This plate joins the left track unit of a caravan mover to the hull; measure from the middle of its hull face, on the line of the wheel axes, y forward and z up. Hull ribs back it at z -50 to -22 and 22 to 48, as far as y ±226, and it takes seven 12 mm tube spigots (y ±35 and ±105 at z -29; y 0 and ±100 at z 31) with M6 bolts through them, 6 mm dowels at (±125, 35), a 12 mm drive pilot at (-196, 0), a 12 mm idler axle that travels from y 178 to 201, two M5 screws at (161, ±12) and a 16 mm conduit at (-126, -2). The drive wheel and the rollers turn 3.5 mm from the hull face and the idler 6 mm, the track carries 1.5 kN and at the same time pushes with 1.5 kN, with its middle 79 mm outboard, the plate reaches past the hull to y ±270 in mud and rain, and 1,500 are needed a year.

The track's offset makes 1.5 kN x 79 mm = 120 N·m of its load, about an axis along the track, and as much of its push, about an upright one. Together they put 1.41 x 120 = 170 N·m into this joint, while the wheels leave only 3.5 mm. I use 2.5 mm S355, laser-cut and zinc plated, which leaves 1 mm to the nearest wheels.

The web is 96 mm high, so it bears on both ribs. Each bolt clamps it between a tube's shoulder and a rib. The spigot holes are 12.2 mm. One dowel hole is round and the other a slot, so that the dowels' spacing can vary. A slot with 23 mm between the centres of its ends gives the idler its travel.

Beyond the hull nothing backs the web. Four short flanges, folded towards the hull, stiffen its round-nosed tips there.

The thin web is the weak spot: it may yield locally round the tubes below full load, so it needs a load test before release.

CAD program (CadQuery, mm):

```python
"""Left inner plate. The origin is the middle of its hull face, on the line of the wheel axes; x points to the rear, y up and z away from the hull."""

import cadquery as cq

ENDS = (1, -1)  # front, rear
CLEAR = {3: 3.4, 4: 4.5, 5: 5.5, 6: 6.6, 8: 9}  # clearance holes, ISO 273 medium
WHEEL_Y, WHEEL_R, BELT_T, LUG_H = 196, 53, 9.5, 7.5
AXLE_Z = WHEEL_R + BELT_T + LUG_H
HULL_Y = 226
DOWEL = (6, 14)
DOWEL_Y = 125
DOWEL_Z = 105
GROMMET_Y = -126
GROMMET_Z = 68
INNER_T, INNER_H = 2.5, 96
TIP_ROOT, TIP_END, TIP_Y, TIP_Z, TIP_H = 232, 263, 270, 77, 58  # the channel at each end of the inner plate
TIP_FLANGE, TIP_TAPER, INNER_BEND_R = 10.5, (14, 3), 2.5
PILOT_D = 12
TAKE_UP = (-18, 5)
CONDUIT_D = 16
ROLLER_R, ROLLER_PITCH, ROLLERS = 24, 70, 4
ROLLER_Z = AXLE_Z - WHEEL_R + ROLLER_R
ROLLER_YS = [(k - (ROLLERS - 1) / 2) * ROLLER_PITCH for k in range(ROLLERS)]
TIE_YS, TIE_Z = (-100, 0, 100), 101
TUBES = [(y, ROLLER_Z) for y in ROLLER_YS] + [(y, TIE_Z) for y in TIE_YS]
TUBE_SPIGOT = (12, 2.3)
TUBE_PLAY = 0.2
BLOCK_BACK = 35
BLOCK_SCREWS = 24

DOWEL_AT = [(e * DOWEL_Y, DOWEL_Z) for e in ENDS]


def on_plate(side, places):
    """The mover's (y, z), with y forward and z up from the floor, as a frame plate of that side has them."""
    return [(side * y, z - AXLE_Z) for y, z in places]


BLOCK_SCREW_AT = [(WHEEL_Y - BLOCK_BACK, AXLE_Z + f * BLOCK_SCREWS / 2) for f in ENDS]
SLOT_AT, SLOT_L = (WHEEL_Y + sum(TAKE_UP) / 2, AXLE_Z), TAKE_UP[1] - TAKE_UP[0]


def inner_web(side):
    """The inner plate's flat web, with its round-nosed tips."""
    low, high = [TIP_Z - AXLE_Z + f * (TIP_H / 2 - INNER_T - INNER_BEND_R) for f in (-1, 1)]
    return (
        cq.Workplane("XY")
        .moveTo(-HULL_Y, -INNER_H / 2)
        .lineTo(HULL_Y, -INNER_H / 2)
        .lineTo(HULL_Y, low)
        .lineTo(TIP_END, low)
        .threePointArc((TIP_Y, (low + high) / 2), (TIP_END, high))
        .lineTo(HULL_Y, high)
        .lineTo(HULL_Y, INNER_H / 2)
        .lineTo(-HULL_Y, INNER_H / 2)
        .lineTo(-HULL_Y, high)
        .lineTo(-TIP_END, high)
        .threePointArc((-TIP_Y, (low + high) / 2), (-TIP_END, low))
        .lineTo(-HULL_Y, low)
        .close()
        .extrude(INNER_T)
        .edges("|Z")
        .filter(lambda e: abs(abs(e.Center().x) - HULL_Y) < 0.1)
        .fillet(2.5)
        .pushPoints(on_plate(side, TUBES))
        .circle((TUBE_SPIGOT[0] + TUBE_PLAY) / 2)
        .pushPoints(on_plate(side, DOWEL_AT[1:]))
        .circle(DOWEL[0] / 2 + 0.1)
        .pushPoints(on_plate(side, DOWEL_AT[:1]))
        .slot2D(2 + DOWEL[0] + 0.2, DOWEL[0] + 0.2)
        .pushPoints(on_plate(side, [(-WHEEL_Y, AXLE_Z)]))
        .circle(PILOT_D / 2 + 0.1)
        .pushPoints(on_plate(side, [SLOT_AT]))
        .slot2D(SLOT_L + PILOT_D + 0.2, PILOT_D + 0.2)
        .pushPoints(on_plate(side, BLOCK_SCREW_AT))
        .circle(CLEAR[5] / 2)
        .pushPoints(on_plate(side, [(GROMMET_Y, GROMMET_Z)]))
        .circle(CONDUIT_D / 2 + 0.3)
        .cutBlind(INNER_T)
    )


def tip_block(end, height, depth, radius):
    """A block along one tip, up from the flanges' edge, with its two long upper edges rounded."""
    middle = (end * (TIP_ROOT + TIP_END) / 2, TIP_Z - AXLE_Z, INNER_T - TIP_FLANGE)
    return (
        cq.Workplane("XY", origin=middle)
        .box(TIP_END - TIP_ROOT, height, depth, centered=(True, True, False))
        .edges("|X and >Z")
        .fillet(radius)
    )


def inner_plate(side):
    """z = 0 is the face on the hull; the tips' flanges point towards the hull."""
    plate, edge = inner_web(side), INNER_T - TIP_FLANGE
    for end in ENDS:
        outside = tip_block(end, TIP_H, TIP_FLANGE, INNER_BEND_R + INNER_T)
        inside = tip_block(end, TIP_H - 2 * INNER_T, TIP_FLANGE - INNER_T, INNER_BEND_R)
        taper = (
            cq.Workplane("XZ")
            .polyline([(end * (TIP_END - TIP_TAPER[0]), edge), (end * TIP_END, edge), (end * TIP_END, edge + TIP_TAPER[1])])
            .close()
            .extrude(INNER_H, both=True)
        )
        plate = plate.union(outside.cut(inside)).cut(taper)
    return plate


result = inner_plate(-1)
```
